Bird cage panels for the sides and roof are welded frames filled with wire. This is the rail across the ends of the wires. Positions are from the rail's middle.

- The frame is 425 mm across outside. Its other two members are 10 mm square, and the corners must be flush and closed.
- 27 wires of 2 mm, centred on the middle at 14.7 mm pitch, end 4 mm deep in the rail. They lie 2.2 mm outward of its mid-depth.
- On the two lower side rails, a channel for a sliding floor is welded to the plain inner face and brings up to 10 N.
- Birds chew it, and it is coated 80 µm.
- Two side panels and a roof use two each: 120,000 a year. One part should serve all six places.

At 120,000 a year one common part is worth having. The hole row is symmetrical about the middle, so opposite rails of a frame are the same piece turned half round in the panel's plane, with the wires still on the outer side.

The section is 10 mm square with a 1 mm wall, to match the other members. Both ends are mitred, short side toward the wires, so that the corners close without caps.

The 27 holes are 2.3 mm and go through one wall only. The 0.3 mm of play lets the rail be pushed onto a finished mesh. The faces next to the row stay plain, which leaves a flat surface for the channel's weld.

The 10 N from the channel is slight for this tube, so S235 mild steel is enough. It is sawn, and the row is drilled by CNC.

The model, in CadQuery:

```python
"""Cross rail."""

import cadquery as cq

TUBE = 10
TUBE_WALL, TUBE_R = 1, 1.5
WIRE, CROSS, PITCH = 2, 3, 14.7  # mesh wire, cross wire (rib), spacing of mesh wires
SINK = 0.3  # crossing wires sink into each other as they are resistance welded
REST = (WIRE + CROSS) / 2  # a wire that only lies on a rib
LAYER = REST - SINK  # ribs lie in the middle of a frame, the wires so far off it
WIRE_HOLE = 2.3
RIVET_NUT_HEAD_T = 0.5
CAGE_D = 446
SIDE_W = CAGE_D - 2 * (TUBE + RIVET_NUT_HEAD_T)
SIDE_WIRES = 27


def spaced(count, pitch=PITCH):
    return [(k - (count - 1) / 2) * pitch for k in range(count)]


def tube(length, size=TUBE):
    """Square tube along x. Mitred ends have their short side toward +y."""
    inner = size - 2 * TUBE_WALL
    bore = cq.Workplane("XY").box(length, inner, inner).edges("|X").fillet(TUBE_R - TUBE_WALL)
    long, short = (length + size) / 2, (length - 3 * size) / 2
    mitred = (
        cq.Workplane("XY")
        .polyline([(-long, -size), (long, -size), (short, size), (-short, size)])
        .close()
        .extrude(size, both=True)
    )
    return (
        cq.Workplane("XY")
        .box(length, size, size)
        .edges("|X")
        .fillet(TUBE_R)
        .cut(bore)
        .intersect(mitred)
    )


length = SIDE_W
holes = (
    cq.Workplane("XZ", origin=(0, TUBE / 2, 0))
    .pushPoints([(x, LAYER) for x in spaced(SIDE_WIRES)])
    .circle(WIRE_HOLE / 2)
    .extrude(TUBE / 2)
)

result = tube(length).cut(holes)
```
